In a quadcopter's belly, this part houses the battery and carries the flight controller above it.

- Datum: craft centre in the seam plane; y rearward, z up.
- Battery: 35 x 82 x 24 mm, 112 g, from y = -43.5 to 38.5 and z = -39 to -15. It slides in from the rear, against foam squeezed to 2.2 at the front.
- Lower shell: four 4.5 bosses at (±24.5, -31) and (±24.5, 21.5), tops at z = -35.
- Controller: underside at z = -6, on four soft grommets (4 bore, 8 across, 7.2 long free) at (±13.5, -37.5) and (±13.5, 29.5), each under a 2 x 6 tapping screw whose 7 mm flange head covers the rubber.
- Power socket: underside at z = -24.6, screw at (24, 28.7), peg hole at (27.1, 25.9).
- Door pivots, 2.4 across at y = 35, z = -40.8, x = ±23.4, lie in saddles open at the top.
- A switch fills x below -22.2 from y = -25 to 17. The door's latch needs x = ±7 behind y = 33.8.
- A wall bump at 1.5 m/s, stopped in 20 mm, throws the pack forward with a peak of about 13 N.
- No screw may reach the cells. 100,000 a year.

One hat-shaped ABS moulding can house the pack below and hold the board above. It draws straight, without slides.

The tunnel is 36.4 wide at its roof, and the front is closed by a wall that takes the pack's 13 N through the foam. Flanges 1.5 thick rest on the four bosses. Collars on two diagonal corners drop over their bosses and locate the tray; the other two holes only clamp.

The grommets stand on pedestals with 3.9 posts through them. The screws bottom on the posts, so each grommet is squeezed from 7.2 to 6.6 whatever the torque, and the board touches only rubber. The screw holes are blind, which keeps the tips from the cells.

Two ribs reach down over the door's pivots and close the saddles, so the hinge needs no other parts. A braced boss with a peg beside it carries the power socket, and six windows lighten the roof.

CAD program (FreeCAD, mm):

```python
"""Battery tray."""

import math
import FreeCAD as App
import Part
from FreeCAD import Vector

WALL = 1.2
CORNER, ROOT = WALL / 2, WALL / 3  # inside radii: between walls, and at the roots of ribs and bosses
PILOT = 1.7
CLEAR = 2.2
BOSS = 4.5
WELL_FLOOR = 1.5
SWITCH_POD = (-41.5, -22, -25, 17)  # x, x, y, y
DOOR_HALF = 21.5
PIVOT_Y = 35
PIVOT_Z = -40.8
PIVOT_D = 2.4
LATCH_HALF = 5.5
LATCH_ROOT = -14.4
LATCH_BEND = 37.5
LATCH_R = 3.5
BATTERY = (35, 82, 24)
BATTERY_Y = -2.5
CUSHION_SQUEEZED = 2.2
TRAY_HALF, TRAY_ROOF, TRAY_FOOT, TRAY_WIDE, TRAY_END_DRAFT = 18.2, -14.5, -35, 28.5, 3
TRAY_Y = (BATTERY_Y - BATTERY[1] / 2 - CUSHION_SQUEEZED - WALL - 0.4, 36.5)
TRAY_SCREWS = [(x, y) for x in (-24.5, 24.5) for y in (-31, 21.5)]
COLLAR_BORE, COLLAR_D, COLLAR_HIGH = BOSS + 0.3, BOSS + 2.3, 1.2  # it locates a piece on a boss
POWER_MOUTH = (24, 40, -24.6)
POWER_ANGLE = 135
POWER_SCREW, POWER_PEG = (-8, 8), (-12.2, 7.8)  # in the socket's ear
BOARD = (52, 80, 1.2)
BOARD_Y = -4
BOARD_Z = -6
GROMMET_D = 8
GROMMET_BORE = 4
GROMMET_SQUEEZED = 2.7
MOUNT_Z = (BOARD_Z - GROMMET_SQUEEZED, BOARD_Z + BOARD[2] + GROMMET_SQUEEZED)  # foot and top of the grommets' posts
BOARD_HOLES = [(x, y) for x in (-13.5, 13.5) for y in (-33.5, 33.5)]


def tan(degrees):
    return math.tan(math.radians(degrees))


def block(x0, x1, y0, y1, z0, z1):
    return Part.makeBox(x1 - x0, y1 - y0, z1 - z0, Vector(x0, y0, z0))


def pin(at, z0, z1, d):
    return Part.makeCylinder(d / 2, z1 - z0, Vector(*at, z0))


def post(at, root, tip, d, draft=0.6):
    """A boss or core pin along z, d across at its tip and wider toward its root."""
    high = abs(tip - root)
    return Part.makeCone(d / 2 + high * tan(draft), d / 2, high, Vector(*at, root), Vector(0, 0, tip - root))


def pilot(at, mouth, end):
    """The drafted hole for a tapping screw."""
    return post(at, mouth, end, PILOT - 2 * abs(end - mouth) * tan(0.6))


def rib(a, b, root, tip, thick=0.9, draft=0.6):
    """A drafted wall from a to b."""
    run = Vector(*b, 0) - Vector(*a, 0)
    side, foot = Vector(-run.y, run.x, 0).normalize(), thick / 2 + abs(tip - root) * tan(draft)
    corners = [Vector(*a, z) + side * w for w, z in ((-foot, root), (foot, root), (thick / 2, tip), (-thick / 2, tip))]
    return Part.Face(Part.makePolygon(corners + corners[:1])).extrude(run)


def sharp_edges(shape, least=30):
    """The edges at which two faces of a shape meet in an inside corner of more than least degrees."""
    found = []
    for edge in shape.Edges:
        faces = shape.ancestorsOfType(edge, Part.Face)
        if len(faces) == 2:
            middle = edge.valueAt((edge.FirstParameter + edge.LastParameter) / 2)
            a, b = [face.normalAt(*face.Surface.parameter(middle)) for face in faces]
            # up from one face and back into the other is solid only at an inside corner
            if math.degrees(a.getAngle(b)) > least and shape.isInside(middle + (a - b) * 0.01, 1e-6, False):
                found.append(edge)
    return found


def locator(at, z):
    """A collar under a piece that drops over a boss, with a lead-in."""
    low = z - COLLAR_HIGH
    return pin(at, low, z, COLLAR_D).cut(pin(at, low, z, COLLAR_BORE)).cut(post(at, low, low + 0.3, COLLAR_BORE, 45))


def board_mounts():
    return [(x, y + BOARD_Y) for x, y in BOARD_HOLES]


def tray_ends():
    """All between the tray's drafted ends."""
    top, middle = TRAY_ROOF + WALL, sum(TRAY_Y) / 2
    return rib((-40, middle), (40, middle), TRAY_FOOT, top, TRAY_Y[1] - TRAY_Y[0] - 2 * (top - TRAY_FOOT) * tan(TRAY_END_DRAFT), TRAY_END_DRAFT)


def pedestal_hollows():
    return [post(at, TRAY_ROOF - 1, MOUNT_Z[0] - WALL, GROMMET_D - 2, 1) for at in board_mounts()]


def vent(x, y):
    """A rounded slot through the roof."""
    slot = block(x - 3.75, x + 3.75, y - 12, y + 12, TRAY_ROOF, TRAY_ROOF + WALL)
    return slot.makeFillet(2, [e for e in slot.Edges if e.BoundBox.ZLength > WALL / 2])


top, lean, door_stop = TRAY_ROOF + WALL, (TRAY_ROOF - TRAY_FOOT) * tan(1), LATCH_BEND - LATCH_R - 0.25
flange = TRAY_FOOT + WELL_FLOOR
shelf = POWER_MOUTH[2]
turn = App.Rotation(Vector(0, 0, 1), POWER_ANGLE)
screw, peg = [tuple(turn.multVec(Vector(*at, 0)) + Vector(*POWER_MOUTH))[:2] for at in (POWER_SCREW, POWER_PEG)]

# shut at the front, where it takes the pack in a crash
tunnel = rib((0, TRAY_Y[0]), (0, TRAY_Y[1] + 1), TRAY_FOOT, TRAY_ROOF, 2 * TRAY_HALF, 1)
tunnel = tunnel.common(tray_ends().translated(Vector(0, WALL, 0)))
tunnel = tunnel.makeFillet(CORNER, [e for e in tunnel.Edges if e.CenterOfMass.z > TRAY_FOOT + 1 and e.CenterOfMass.y < 0])

half = [(TRAY_WIDE, TRAY_FOOT), (TRAY_WIDE, flange), (TRAY_HALF + WALL + lean, flange), (TRAY_HALF + WALL, top)]
section = [Vector(x, TRAY_Y[0], z) for x, z in half] + [Vector(-x, TRAY_Y[0], z) for x, z in reversed(half)]
tray = Part.Face(Part.makePolygon(section + section[:1])).extrude(Vector(0, TRAY_Y[1] - TRAY_Y[0], 0))
tray = tray.makeFillet(CORNER, [e for e in tray.Edges if abs(e.CenterOfMass.z - flange) < 0.01 and abs(e.CenterOfMass.x) < TRAY_HALF + WALL + lean + 0.1])
tray = tray.common(tray_ends())
tray = tray.makeFillet(CORNER + WALL / 2, [e for e in tray.Edges if abs(e.CenterOfMass.z - top) < 0.01 and e.CenterOfMass.y < 0])

pieces = [post(at, top, MOUNT_Z[0], GROMMET_D + 0.4, 1) for at in board_mounts()]
pieces += [post(at, *MOUNT_Z, GROMMET_BORE - 0.14) for at in board_mounts()]  # the screws bottom on these, so that the board touches only rubber
pieces.append(rib((-LATCH_HALF, door_stop - 0.7), (LATCH_HALF, door_stop - 0.7), top, LATCH_ROOT + LATCH_R + 1, 1.3))  # the shut door stops here
pieces += [rib((way * (DOOR_HALF + 1.9), PIVOT_Y - 1.5), (way * (DOOR_HALF + 1.9), TRAY_Y[1]), TRAY_FOOT, PIVOT_Z + PIVOT_D / 2 + 0.2, 2) for way in (-1, 1)]  # they close the saddles
pieces += [locator(at, TRAY_FOOT) for at in TRAY_SCREWS[::3]]
# for the battery socket, with the seams of the round posts inside the ribs
to_screw = math.degrees(math.atan2(screw[1] - peg[1], screw[0] - peg[0]))
pieces += [post(screw, TRAY_FOOT + 1, shelf, BOSS).rotated(Vector(*screw, 0), Vector(0, 0, 1), 180),
           rib((TRAY_HALF, screw[1]), screw, TRAY_FOOT + 1, shelf),
           rib(screw, peg, TRAY_FOOT + 1, shelf),
           post(peg, TRAY_FOOT + 1, shelf, 2.2).rotated(Vector(*peg, 0), Vector(0, 0, 1), to_screw)]
tray = tray.multiFuse(pieces).removeSplitter()
tray = tray.makeFillet(ROOT, [e for e in sharp_edges(tray) if flange - 0.1 < e.CenterOfMass.z < shelf - 0.1])

tray = tray.cut([tunnel, *pedestal_hollows()]).removeSplitter()
tray = tray.cut([vent(x, BOARD_Y + y) for x in (-11, 0, 11) for y in (-14, 14)])
tray = tray.cut([block(-TRAY_WIDE - 1, -TRAY_HALF - 4, *SWITCH_POD[2:], TRAY_FOOT - 1, TRAY_FOOT + 3),
                 block(-7, 7, door_stop, 50, TRAY_ROOF, 0)]).removeSplitter()  # room for switch and latch
tray = tray.makeFillet(CORNER, [e for e in sharp_edges(tray) if isinstance(e.Curve, Part.Circle)
                                and TRAY_ROOF < e.CenterOfMass.z < MOUNT_Z[0] - WALL / 2])  # in and round the pedestals
tray = tray.makeFillet(ROOT, [e for e in sharp_edges(tray) if e.CenterOfMass.z > MOUNT_Z[0] - WALL / 2])

tray = tray.fuse(pin(peg, shelf, shelf + 1.5, 1.5)).removeSplitter()
tray = tray.cut([*(pin(at, TRAY_FOOT, flange, CLEAR) for at in TRAY_SCREWS), pilot(screw, shelf, TRAY_FOOT + 1.2),
                 *(pilot(at, MOUNT_Z[1], MOUNT_Z[0] - 0.2) for at in board_mounts())])  # blind, so no screw reaches the cells

result = tray.removeSplitter()
Part.show(result)
```
